When a robot's shoulder overruns, a Ø12 steel pin in a Ø17 plastic sleeve swings round the shoulder axis at 107 mm radius and must be stopped, from either side, before its centre comes within 22° of straight behind, where the arm would strike a cable conduit. This part is the solid stop behind a rubber cushion that is stretched round it. It stands on a flat steel roof with 9 mm holes at x = -20, 0 and 20, 103 mm behind the axis, reached from below; the pin's end passes 2 mm over the roof and the arm itself 13 mm over it. The drive presses with 137 N m at the shoulder, indoors, and 600 are made a year.

The pin presses with 137 / 0.107 = 1,280 N, and the block only has to stay where it is. A flat shape with three threaded holes suits laser-cut S355 plate, tapped afterwards and zinc-plated.

Both flanks lie on lines through the shoulder axis, 18° from straight behind, so the pin meets them squarely whichever way it comes. With 8.5 mm of pin and sleeve in front, its centre would stop at about 22.5° without the rubber, if the sleeve did not give. The block reaches from 90 to 116 mm behind the axis, which covers the sleeve's whole width at that angle.

But 22.5° leaves only 1 mm before the limit of 22°, and the 2.5 mm of plastic may give more than that. On the pin's bare 6 mm of steel the centre would reach 21.2°, which is too far. With the rubber in place the limit is kept, since 1.5 mm of rubber and sleeve left between pin and block is enough. To keep it with the rubber torn or missing too, the flanks must go from 18° to 20°, and the rubber's opening with them: bare steel then stops the centre at 23.2°.

At 12 mm thick it passes 1 mm under the arm and overlaps the pin by 10 mm. Three M8 threads go right through, so screws from below hold it and nothing stands up into the arm's way. Corners are rounded to 2 mm, so they do not cut the stretched rubber.

The model, in FreeCAD:

```python
"""Stop block."""

import math
import FreeCAD as App
import Part
from FreeCAD import Vector

STOP_T, BLOCK_Y, BLOCK_ANGLE, BLOCK_SCREWS, BLOCK_CORNER = 12, (90, 116), 18, 20, 2
BLOCK_HOLES = [Vector(k * BLOCK_SCREWS, sum(BLOCK_Y) / 2, 0) for k in (-1, 0, 1)]
BLOCK_HOLE_D = 8


def block_corners():
    side = [(y * math.tan(math.radians(BLOCK_ANGLE)), y) for y in BLOCK_Y]
    return side + [(-x, y) for x, y in side[::-1]]


points = [Vector(x, y, 0) for x, y in block_corners()]
outline = Part.Face(Part.makePolygon(points + points[:1]))
block = outline.extrude(Vector(0, 0, STOP_T))

upright = [e for e in block.Edges if abs(e.CenterOfMass.z - STOP_T / 2) < 0.01]
block = block.makeFillet(BLOCK_CORNER, upright)

for at in BLOCK_HOLES:
    block = block.cut(Part.makeCylinder(BLOCK_HOLE_D / 2, STOP_T, at))

result = block
Part.show(result)
```
